A pilot's camera, 19 mm wide, sits between two body plates that are 20 mm apart, and must be centred without play. One piece goes on each side.

Each plate is 3 mm thick. An M2 screw passes through a 2.2 mm hole in it and into the camera's side; the pilot slackens it to tilt the camera. Two more holes of 2 mm lie 4.8 mm from the screw, on opposite sides. Use them so that your piece neither turns with the camera nor drops out when the camera is removed. There is free space for 9 mm around the screw. The only load is the small screw's clamping. Required: 300 a year.

The gap fixes the thickness: (20 - 19) / 2 = 0.5 mm. A disc of 14 mm diameter gives the camera a broad seat within the free space, with a 2.2 mm hole for its screw.

A plain disc would turn with the camera and fall out with it. Two pegs therefore go into the plate's 2 mm holes. They are 1.8 mm thick, which leaves 0.1 mm all round for a drop of glue. At 3.8 mm long they stand 0.8 mm proud of the plate's other face, and their tips are chamfered to find the holes.

Disc and pegs are one PETG print, flat on the bed with the pegs up. Layers of 0.1 mm build the 0.5 mm disc in five.

CAD program (build123d, mm):

```python
"""Camera shim."""

from build123d import *

M2_CLEAR = 2.2
BODY_IN = 10  # the side plates stand 20 apart
END_EDGE = 0.3
EYE_WIDTH = 19
SHIM_D, SHIM_T = 14, BODY_IN - EYE_WIDTH / 2
PEG_D = 2
PEG_L = 3.8
PEG_R = 4.8
GLUE_GAP = 0.1

with BuildPart() as shim:
    with BuildSketch():
        Circle(SHIM_D / 2)
        Circle(M2_CLEAR / 2, mode=Mode.SUBTRACT)
    extrude(amount=-SHIM_T)
    with BuildSketch(), PolarLocations(PEG_R, 2):
        Circle(PEG_D / 2 - GLUE_GAP)
    extrude(amount=PEG_L)
    chamfer(shim.edges().group_by(Axis.Z)[-1], END_EDGE)

result = shim.part
```
